A rover's suspension arms swing on long shoulder screws that end in an aluminium bulkhead. This part gives each screw its thread and its stop there.

- Bulkhead: 10 mm thick, bored 9.00 mm, with a 90 degree countersink to 11 mm on the outer face. Behind it 30 mm are free.
- Screw: 6 mm shoulder, then M5 thread 9.5 mm long. The shoulder must stop 10 mm below the bulkhead's outer face.
- The screw is guided elsewhere, by a close bore in another part. Here its shoulder must not touch sideways, with position errors up to 0.25 mm.
- Tightening torque 4 N m; the part must not turn or pull through.
- Nothing may stand proud of the outer face.
- Quantity: 1,600 a year.

The stop decides the material. At 4 N m an M5 pulls with about 4 kN, and only the ring between the 6 mm shoulder and the 5 mm thread carries it: some 8.5 mm², so about 470 MPa. Aluminium would yield; heat-treated 42CrMo4 holds. It is turned from bar, with shank, head and thread in one chucking so that they run true, then blackened.

The shank is 9.05 mm, a 0.05 mm press that has to resist the tightening torque. A conical head sits in the countersink, so the insert can't be pushed through, and ends 0.2 mm below the face.

The bore is 6.6 mm down to the seat at 10 mm, which leaves 0.3 mm all round the shoulder, more than the position error. The thread needs length behind the seat, so the insert is 21 mm long and stands out 11 mm behind the bulkhead.

The model, in build123d:

```python
"""Bulkhead insert."""

from functools import cache
from math import dist
from build123d import *

INSERT_D, INSERT_L, INSERT_PRESS, INSERT_SINK_D, INSERT_SUNK = 9, 21, 0.05, 11, 0.2  # a steel seat for each pivot screw; its press holds the screw's tightening
PIVOT_PILOT, PIVOT_PILOT_D = 10, 6.03  # the shoulder enters its insert so far
PIVOT_WAY_D = 6.6


def bevelled(points):
    """Corners (x, y, -c) become two corners with a chamfer c between them; (x, y, r) keeps its radius."""
    out = []
    for before, here, after in zip(points[-1:] + points[:-1], points, points[1:] + points[:1]):
        if len(here) > 2 and here[2] < 0:
            for other in (before, after):
                share = -here[2] / dist(here[:2], other[:2])
                out.append(tuple(a + (b - a) * share for a, b in zip(here[:2], other[:2])))
        else:
            out.append(here)
    return out


def shape(points):
    """A face from its corners."""
    points = bevelled(list(points))
    face = Face(Wire.make_polygon([p[:2] for p in points]))
    for radius in sorted({p[2] for p in points if len(p) > 2}):
        spots = [p[:2] for p in points if p[2:] == (radius,)]
        face = face.fillet_2d(radius, [v for v in face.vertices() if any(dist(s, (v.X, v.Y)) < 1e-6 for s in spots)])
    return face if face.normal_at().Z > 0 else -face


def turned(profile):
    """Revolves corners (radius, z) about z."""
    with BuildSketch(Plane.XZ) as section:
        add(shape(profile))
    revolve(section.sketch, Axis.Z)


INSERT_R, INSERT_HEAD_R = (INSERT_D + INSERT_PRESS) / 2, INSERT_SINK_D / 2 - 2 * INSERT_SUNK
INSERT_PROFILE, BULKHEAD_INSERT_PROFILE = ([
    (2.5, -INSERT_L), (INSERT_R, -INSERT_L, -0.5), (INSERT_R, INSERT_R - INSERT_SINK_D / 2), (INSERT_HEAD_R, -2 * INSERT_SUNK),
    (INSERT_HEAD_R, -INSERT_SUNK), (bore / 2, -INSERT_SUNK, -0.3), (bore / 2, -PIVOT_PILOT), (2.5, -PIVOT_PILOT),
] for bore in (PIVOT_PILOT_D, PIVOT_WAY_D))


@cache
def make_bulkhead_insert():
    """Seat and thread for a long pivot screw, whose shoulder has 0.3 of room all round in it."""
    with BuildPart() as insert:
        turned(BULKHEAD_INSERT_PROFILE)
    return insert.part


result = make_bulkhead_insert()
```
